A flat box on the wrist of a glove houses an air distributor, and this is its floor, sewn to the glove. From the middle of the front edge, the box runs 31 mm back and 62 mm across. The distributor, 8 × 57.4 mm, lies across it, centred 17 mm back. Tube axes are 7.5 mm up: four 5 mm tubes leave the front 17.5 mm apart, each through a cock body of 9.6 mm centred 6.5 mm ahead. At the rear a 6 mm supply hose leaves 15 mm to one side and a 5 mm tube 19.5 mm to the other. Three 2.2 × 8 mm screws with 1.8 mm heads come up from below, at 9 mm back and 17.5 mm to each side, and at 25.2 mm back and 2 mm toward the side of the rear 5 mm tube. Air pushes the hose off with about 2.5 N, and people tug it. 20,000 a year.

Sewing needs a flange, and the only free places at the front are between the cocks, where 17.5 - 9.6 leaves 7.9 mm. Three ears 7 mm wide go there and reach 9 mm ahead, with two stitch holes each.

The plate is 1.6 mm of ABS, moulded in a two-plate tool. That is too thin to sink a screw head, so round pads raise it to 3.6 mm at the screws. Wells 2.2 mm deep then hide the 1.8 mm heads from the wrist and leave 1.4 mm under them.

Four short ribs hold the distributor with 0.2 mm of play on each side. Tongues along the edge stand up to the tubes and close the slots through which they leave.

For the two rear hoses a half clamp stands 23.7 mm back. Its bore is 0.1 mm smaller than the hose, so the closed box grips the hose behind the crest of its barb and takes the tugs.

The model, in CadQuery:

```python
"""Manifold base."""

import math
import cadquery as cq

DRAFT = 0.7
STITCH_D = 1.3
TUBE_D = 5
HOSE_D = 6
COCK_PITCH = 17.5
BOX_L = 31
BOX_W = 62
BOX_WALL = 1.6
BOX_R = (2, 8)
PORT_Z, INLET_Y, THUMB_Y, SLOT_PLAY = 7.5, -15, 19.5, 0.2
SCREWS = ((9, -COCK_PITCH), (9, COCK_PITCH), (25.2, 2))  # from below; the cuff is folded back to reach the front two
SCREW_HOLE = 2.5
SCREW_WELL = (4.8, 2.2)
PAD_D = 7.4
PAD_TOP = 3.6
EAR_L, EAR_W, EAR_STITCH = 9, 7, 3.4
RAIL_X = 17
RAIL_W = 8
RAIL_RIB = (1.2, 4)
RAIL_RIB_PITCH = 51
SADDLE_X, SADDLE_T, SADDLE_GAP, SADDLE_PINCH = 23.7, 1.2, 0.4, 0.1  # clamps of the two rear hoses
PORTS_Y = [(k - 1.5) * COCK_PITCH for k in range(4)]

WALL_PORTS = [(0, y, TUBE_D) for y in PORTS_Y] + [(BOX_L, INLET_Y, HOSE_D), (BOX_L, THUMB_Y, TUBE_D)]


def saddle(y, d, root):
    """Half of a clamp that stands on the floor or hangs from the roof; the screws close it, and it squeezes the hose behind the crest of its barb."""
    top = PORT_Z + math.copysign(SADDLE_GAP, root - PORT_Z)
    hose = (
        cq.Workplane("YZ", origin=(SADDLE_X, y, PORT_Z))
        .circle((d - SADDLE_PINCH) / 2)
        .extrude(SADDLE_T, both=True)
    )
    return (
        cq.Workplane("XY", origin=(SADDLE_X, y, root))
        .rect(SADDLE_T, d + 2 * SADDLE_T)
        .extrude(top - root, taper=DRAFT)
        .cut(hose)
    )


base = (
    cq.Workplane("XY")
    .box(BOX_L, BOX_W, BOX_WALL, centered=(False, True, False))
    .edges("|Z and <X").fillet(BOX_R[0])
    .edges("|Z and >X").fillet(BOX_R[1])
)

ears = (  # ears between the cocks, sewn to the wrap
    cq.Workplane("XY")
    .pushPoints([(1 - EAR_L / 2, k * COCK_PITCH) for k in (-1, 0, 1)])
    .box(EAR_L + 2, EAR_W, BOX_WALL, centered=(True, True, False))
    .edges("|Z").fillet(1.5)
)
base = base.union(ears)

for x, y, d in WALL_PORTS:  # tongues close the slots of the cover and seat the tubes
    r = d / 2 + SLOT_PLAY
    tube = cq.Workplane("YZ", origin=(x, y, PORT_Z)).circle(d / 2).extrude(1.5 * BOX_WALL, both=True)
    tongue = (
        cq.Workplane("XY", origin=(abs(x - BOX_WALL / 2 - 0.2), y, BOX_WALL))
        .rect(BOX_WALL - 0.2, 2 * r - 0.1)
        .extrude(PORT_Z - BOX_WALL - 1.6, taper=DRAFT)
        .cut(tube)
    )
    base = base.union(tongue)

pads = (
    cq.Workplane("XY", origin=(0, 0, BOX_WALL))
    .pushPoints(SCREWS)
    .circle(PAD_D / 2)
    .extrude(PAD_TOP - BOX_WALL, taper=1)
)
ribs = (  # the distributor stands between these ribs
    cq.Workplane("XY", origin=(RAIL_X, 0, BOX_WALL))
    .rarray(RAIL_W + RAIL_RIB[0] + 2 * SLOT_PLAY, RAIL_RIB_PITCH, 2, 2)
    .rect(*RAIL_RIB)
    .extrude(PAD_TOP - BOX_WALL, taper=1)
)
base = base.union(pads).union(ribs)

for x, y, d in WALL_PORTS:
    if x:
        base = base.union(saddle(y, d, BOX_WALL))

wells = cq.Workplane("XY").pushPoints(SCREWS).circle(SCREW_WELL[0] / 2).extrude(SCREW_WELL[1], taper=1)
base = base.cut(wells)

result = (
    base.copyWorkplane(cq.Workplane("XY", origin=(0, 0, PAD_TOP)))
    .pushPoints(SCREWS)
    .hole(SCREW_HOLE)
    .center(-EAR_L / 2, 0)
    .rarray(EAR_STITCH, COCK_PITCH, 2, 3)
    .hole(STITCH_D)
)
```
